- Job: gives a flat-sided upright shaft a round bearing where it passes a deck of a toy crane. Four shafts carry castors, one carries the turning mast.
- Deck: 5 mm MDF with a round hole of 15.4 mm. The hole's axis is the datum.
- Shaft: two 3 mm strips crossed at right angles on that axis, each 10 mm wide.
- Above and below the deck, neighbours on the shaft leave at least 5.4 mm of height.
- Load: at worst 12 N sideways, on the mast's shaft, while a child turns it slowly by hand.
- Indoors, waxed by the builder. No glue or tools.
- 100,000 a year.

The piece has to fill a round hole outside and grip a cross inside. I cut it from the deck's own 5 mm MDF, so it bears over nearly the deck's full thickness and still has 0.4 mm of end play in the 5.4 mm between its neighbours.

The disc is 15 mm across, which leaves 0.4 mm of running play in the hole. The cross-shaped opening has arms 10.2 mm long and 3.2 mm wide, 0.2 mm over the strips, so a child can push it on by hand. The corners of the arms come within 2.2 mm of the rim, the thinnest wood in the piece.

Bearing pressure is 12 / (15 × 5) = 0.16 MPa, which waxed MDF bears easily. A laser cuts the rim and the sharp inner corners in one pass, with no tool to pay for.

CAD program (FreeCAD, mm):

```python
"""Deck journal."""

import FreeCAD as App
import Part
from FreeCAD import Vector

T = 3  # thin MDF
DECK_T = 5  # decks, gears and rack
PLAY = 0.2  # a slot is so much larger than its tab
SLOT = T + PLAY
TAB_W = 10
JOURNAL_D = 15
CROSS_L = TAB_W + PLAY  # the cross hole in journals and washers


def cross_hole(height, length=CROSS_L, width=SLOT):
    a, b = length / 2, width / 2
    points = [
        (a, -b), (a, b), (b, b), (b, a), (-b, a), (-b, b),
        (-a, b), (-a, -b), (-b, -b), (-b, -a), (b, -a), (b, -b),
    ]
    points = [Vector(x, y, -height / 2) for x, y in points]
    face = Part.Face(Part.makePolygon(points + points[:1]))
    return face.extrude(Vector(0, 0, height))


thickness = DECK_T

journal = Part.makeCylinder(JOURNAL_D / 2, thickness, Vector(0, 0, -thickness / 2))
result = journal.cut(cross_hole(thickness + 2))

Part.show(result)
```
